Upper beam of a small quadcopter: two motors hang from it and the battery is strapped on top. Datum: its centre, x along the beam.

Requirements:
- Motors at x ±62, four M2 screw holes on a 12 mm circle at 45 degrees to x, with access through the beam to a 4.8 mm shaft clip. Each pulls up with 3.3 N, its 76 mm propeller drawing air past the beam.
- Four M2 posts on a 25.5 mm square carry the beam.
- Brace tongues, 6.7 x 1.5 mm and 1.2 mm tall, at x ±71, y ±9, at 45 degrees, nearing the centreline outward; M1.4 screws.
- Upright cheeks, 1.5 mm thick, inner faces at x ±10. Their slots, 6.9 x 1.7 mm, are centred at y ±23.1; an M1.4 x 4 screw enters each from outside. Nuts are 3 mm across flats.
- Battery strap, 15 x 1.5 mm, passing through at y -10 and about +12.
- 300 a year, at low cost.

The cheeks' 1.7 mm slots settle the thickness: a 1.5 mm plate enters them with 0.2 mm of play. Phenolic laminate, routed, keeps the cost down.

Four tongues stand out from the sides to meet the cheeks. Behind each is a window 2.96 mm wide. The 3 mm nut is pushed in and stays there while the screw is started.

The arms are only 5.2 mm wide, to leave the propellers' air free. Where an arm begins, 19.5 mm out, 3.3 N on 42.5 mm gives 140 N mm on 1.95 mm³, or 72 MPa. The laminate takes about 100, before any help from the braces.

Two windows let the strap through, one on each side of the centreline. Each has horns that reach inward at its ends; between them a 6 mm strip carries on the line of the arm. The middle has an opening of 17.4 x 10.4 mm.

The part in CadQuery (millimetres):

```python
"""High beam."""

import cadquery as cq

PLATE = 1.5
REACH = 62  # centre to each motor
ARM = 2.6  # half the width of an arm
BAY = 20  # camera bay, between the cheeks
STACK = 25.5  # square pattern of the board stack
M2_CLEAR = 2.2
SLOT_L, SLOT_W = 6.9, 1.7  # 0.2 of play each way
TONGUE_L, TONGUE_H = 6.7, 1.2  # 0.3 short of the far face, so that the washer seats on the plate
SCREW_WAY = 1.5
NUT_SEAT, NUT_ROOM, NUT_WAY = 0.8, 1.8, 2.96  # shoulder to nut, height and width of its window; the nut is pushed in, and stays
RELIEF = 0.55  # corner reliefs for the 1 mm cutter
DRILLED_RELIEF = 0.4  # beside the nut's seat and the tongue's root, where a cutter would take the bearing faces away
SEAT_W, ROOT_RELIEF_AT = 2.7, (0.37, 0.14)  # the flat under the nut, and a relief's centre from the tongue's root
PAD = [(-12.5, ARM, 12), (-4.8, 7.5, 4), (2.6, 6.5, 4), (3.9, 11.2, 1.5), (7.3, 14.6, 2), (17.2, 4.7, 8)]
PAD_BORE, PAD_EYE, PAD_EYE_AT = 5, 4.5, 9.5
MOTOR_PCD, MOTOR_SLOT = 12, 0.6  # four M2 on a 12 mm circle
BRACE_AT = 9  # a brace's screw, outward from the motor and across
HIGH_WAIST = [(BAY / 2, 29, 0.6), (BAY / 2, 16.8, 1), (13.8, 15.6, 3), (18, 10, 6), (18, ARM, 1.5)]
STRAP_WINDOW = [(9, 8, 3), (12.4, 3, 1.1), (15.2, 3, 1.1), (15.2, 8, 4), (10.2, 11.2, 2), (8.2, 15, 2)]
HIGH_VENT = (17.4, 10.4, 2)
HEAD_AT = 23.1


def rounded(corners):
    """A plate with an outline of (x, y, radius) corners."""
    outline = cq.Wire.makePolygon([cq.Vector(x, y, 0) for x, y, _ in corners], close=True)
    face = cq.Face.makeFromWires(outline)
    for x, y, radius in corners:
        if radius:
            point = cq.Vector(x, y, 0)
            corner = min(face.Vertices(), key=lambda v: v.Center().sub(point).Length)
            face = face.fillet2D(radius, [corner])
    return cq.Workplane(obj=cq.Solid.extrudeLinear(face, cq.Vector(0, 0, PLATE)))


def both_ways(quarter):
    """All the corners of an outline that is symmetric about x and y."""
    half = quarter + [(x, -y, r) for x, y, r in reversed(quarter)]
    return half + [(-x, -y, r) for x, y, r in half]


def turned(x, y, angle):
    """A place in the plane, turned about z."""
    return cq.Location(cq.Vector(x, y, 0), cq.Vector(0, 0, 1), angle)


def placed(body, places):
    """Copies of a body at all the places."""
    return cq.Workplane(obj=cq.Compound.makeCompound([body.val().moved(place) for place in places]))


def slot():
    """The slot for a tongue, along x, with a relief in each corner."""
    reliefs = cq.Workplane().rarray(SLOT_L - 2 * RELIEF, SLOT_W, 2, 2).circle(RELIEF).extrude(PLATE)
    return cq.Workplane().rect(SLOT_L, SLOT_W).extrude(PLATE).union(reliefs)


def tongue():
    """A tongue that stands toward -y from a shoulder on the x axis."""
    half = TONGUE_L / 2
    return rounded([(-half, 0, 0), (-half, -TONGUE_H, 0.3), (half, -TONGUE_H, 0.3), (half, 0, 0)])


def nut_window():
    """What is cut away at a tongue: the screw's way, the nut's window, and the reliefs."""
    half, low, top = NUT_WAY / 2, NUT_SEAT + DRILLED_RELIEF, NUT_SEAT + NUT_ROOM
    root_reliefs = [(side * (TONGUE_L / 2 + ROOT_RELIEF_AT[0]), -ROOT_RELIEF_AT[1]) for side in (-1, 1)]
    return (
        cq.Workplane()
        .rect(SCREW_WAY, 2 * (TONGUE_H + 0.2))
        .extrude(PLATE)
        .union(rounded([(-half, low, 0), (half, low, 0), (half, top, RELIEF), (-half, top, RELIEF)]))
        .union(
            cq.Workplane()
            .pushPoints([(0, low)])
            .slot2D(SEAT_W + 2 * DRILLED_RELIEF, 2 * DRILLED_RELIEF)
            .extrude(PLATE)
        )
        .union(cq.Workplane().pushPoints(root_reliefs).circle(DRILLED_RELIEF).extrude(PLATE))
    )


def beam_outline(waist):
    """A beam along x with both its motor pads."""
    motors = [turned(REACH, 0, 0), turned(-REACH, 0, 180)]
    braces = [turned(BRACE_AT, side * BRACE_AT, -side * 45) for side in (1, -1)]
    bore = cq.Workplane().circle(PAD_BORE / 2).extrude(PLATE)
    eye = cq.Workplane().pushPoints([(PAD_EYE_AT, 0)]).circle(PAD_EYE / 2).extrude(PLATE)
    screws = (
        cq.Workplane()
        .polarArray((MOTOR_PCD - MOTOR_SLOT) / 2, 45, 360, 4)
        .slot2D(MOTOR_SLOT + M2_CLEAR, M2_CLEAR)
        .extrude(PLATE)
    )
    return (
        rounded(both_ways(waist + [(REACH + a, b, r) for a, b, r in PAD]))
        .cut(cq.Workplane().rarray(STACK, STACK, 2, 2).circle(M2_CLEAR / 2).extrude(PLATE))
        .cut(placed(bore, motors))
        .cut(placed(eye, motors))
        .cut(placed(screws, motors))
        .cut(placed(slot(), [motor * brace for motor in motors for brace in braces]))
    )


HEAD_JOINTS = [turned(side * BAY / 2, end * HEAD_AT, side * 90) for end in (-1, 1) for side in (-1, 1)]

vent = cq.Workplane().rect(*HIGH_VENT[:2]).extrude(PLATE).edges("|Z").fillet(HIGH_VENT[2])
strap_window = rounded(STRAP_WINDOW + [(-x, y, r) for x, y, r in reversed(STRAP_WINDOW)])

beam = (
    beam_outline(HIGH_WAIST)
    .cut(vent)
    .cut(placed(strap_window, [turned(0, 0, 0), turned(0, 0, 180)]))  # the strap's windows
    .union(placed(tongue(), HEAD_JOINTS))
    .cut(placed(nut_window(), HEAD_JOINTS))
)

result = beam
```
